To saw straight, a band saw needs its front band guide close to the stock, so this arm must carry the guide head along the bow over 63 mm and be set by hand. It slides on a milled seat that slopes at 45°, with a groove 14 mm wide and 3 mm deep and the M8 stud of a clamping knob on the groove's centreline; the head bears on a flat face square to the travel, 55.5 to 118.5 mm from the stud, and is clamped there by an M8 screw whose axis lies 9.8 mm up the slope from the groove's centreline and 15.4 mm below the seat, inside the bow's throat. Feed pushes the head straight up with an estimated 100 N, 27 mm beyond that face, in dry chips and dust, and 2,000 arms are needed a year.

The head hangs below the seat while the arm slides on top, so the arm is a bar with a lug that drops through the throat. Sand-cast grey iron gives this cranked shape in one piece. Sole, tongue, slot, eye and the top under the knob are then milled from one zero, which keeps the head's axis parallel to the travel; the rest is painted.

- **Guiding:** a tongue 13.9 mm wide and 91.5 mm long runs in the groove with 0.1 mm of play. It is 2.5 mm deep, so the sole lands before the tongue does.
- **Travel:** the 8.5 mm slot gives the 63 mm. Fully out, 42 mm of arm still lies behind the stud.
- **Strength:** on the 45° slope, 100 N becomes 71 N off the seat and 71 N along it. At the stud each makes 71 x 145.5 = 10,300 N·mm. The bar is 24 x 13 mm, less the slot: 10,300/437 + 10,300/1190 = 32 MPa, low for grey iron.
- **Eye:** 28 mm across, threaded M8 through its 24 mm length.

CAD program (CadQuery, mm):

```python
"""Guide arm, with its sole on the seat at z = 0. x runs along the travel toward the head, whose face is at -20; y runs up the slope, with the groove's centreline at 11."""

import cadquery as cq

DRAFT = 1.5
STOCK = 3
LEAN_STOCK = 2
WALL_Y = 8
CREASE_Z = 41
LEAN = 45
WHEEL_V = 60
WHEEL_D = 135
BAND_T = 0.65
BAND_MID = -44
BAND_V = WHEEL_V - (WHEEL_D + BAND_T) / 2
FRONT_GUIDE_U = -369.5
EYE_X = -20
EYE_Z = 40.5
EYE_D = 28
ARM_EYE_T = 24
ARM_V, ARM_T, ARM_END, ARM_TRAVEL, ARM_KNOB_U = (-1, 23), 13, -550, (-13, 50), -458
ARM_MID = sum(ARM_V) / 2
TONGUE = 14
TONGUE_H = 2.5

SLANT = cq.Location((0, WALL_Y, CREASE_Z), (1, 0, 0), LEAN)
LEVEL = SLANT.inverse
BAND_Y, BAND_Z = (SLANT * cq.Location((0, BAND_V, BAND_MID))).toTuple()[0][1:]
EYE_AT = (LEVEL * cq.Location((0, BAND_Y, BAND_Z + EYE_Z))).toTuple()[0][1:]


def guide_arm_casting():
    """A bar with the lug and round eye to which a guide's head is screwed. It parts on the eye's axis."""
    end, front, back = ARM_END - FRONT_GUIDE_U, EYE_X + STOCK, EYE_X - ARM_EYE_T - STOCK
    top, low = ARM_T + LEAN_STOCK + 0.3, -TONGUE_H - LEAN_STOCK - 0.3
    (v0, v1), (v, w) = ARM_V, EYE_AT
    z0, z1 = low - 4, top + 0.1

    bar = (
        cq.Workplane("YZ", origin=(end - 1, 0, 0))
        .polyline([(v0, z0), (v1, z0), (v1, z1), (v0, z1)])
        .close()
        .extrude(front - end + 2)
    )
    bar = bar.edges("|X and >Z and >Y").fillet(2)
    bar = bar.edges("|X and >Z and <Y").fillet(4)

    lug_plane = cq.Workplane("YZ", origin=(back - 4, 0, 0))
    lug_length = front - back + 5
    lug = (
        lug_plane
        .polyline([(v0, z1), (v1, z1), (v + 13, w + 4), (v - 11, w - 8), (v0, z0)])
        .close()
        .extrude(lug_length)
        .edges("|X and >Z")
        .fillet(4)
    )
    eye = lug_plane.pushPoints([EYE_AT]).circle(EYE_D / 2).extrude(lug_length)

    # side outline, drafted both ways from the parting
    side = (
        cq.Workplane("XZ", origin=(0, v, 0))
        .moveTo(end, -40)
        .lineTo(front, -40)
        .lineTo(front, top - 24)
        .tangentArcPoint((-24, 24))
        .lineTo(end + 7, top)
        .tangentArcPoint((-7, -7))
        .close()
        .extrude(EYE_D, both=True, taper=DRAFT)
    )
    return bar.union(lug).union(eye).intersect(side)


def block(xs, ys, zs):
    return cq.Workplane("XY", origin=(xs[0], ys[0], zs[0])).box(
        xs[1] - xs[0], ys[1] - ys[0], zs[1] - zs[0], centered=False
    )


def arm_tongue():
    x0, x1 = ARM_END - FRONT_GUIDE_U + 17, EYE_X - ARM_EYE_T - 28
    return (
        cq.Workplane("XY", origin=((x0 + x1) / 2, ARM_MID, -TONGUE_H))
        .rect(x1 - x0, TONGUE - 0.1)
        .extrude(TONGUE_H)
        .edges("|Z")
        .fillet(4.5)
    )


def arm_slot():
    """Lets the arm travel along x on an M8 bolt."""
    x0, x1 = 0.25 - ARM_TRAVEL[1], -0.25 - ARM_TRAVEL[0]
    return (
        cq.Workplane("XY", origin=(ARM_KNOB_U - FRONT_GUIDE_U + (x0 + x1) / 2, ARM_MID, -TONGUE_H))
        .slot2D(x1 - x0 + 8.5, 8.5)
        .extrude(TONGUE_H + ARM_T)
    )


bore = cq.Workplane("YZ", origin=(EYE_X, 0, 0)).pushPoints([EYE_AT]).circle(8 / 2).extrude(-ARM_EYE_T)

arm = (
    guide_arm_casting()
    .cut(block((-200, 0), (-10, 50), (ARM_T, 30)))
    .cut(block((EYE_X, 0), (-10, 50), (-50, 30)))
    .cut(block((ARM_END, EYE_X - ARM_EYE_T), (-10, 50), (-40, 0)))
    .union(arm_tongue())
    .cut(arm_slot())
    .cut(bore)
)

result = arm
```
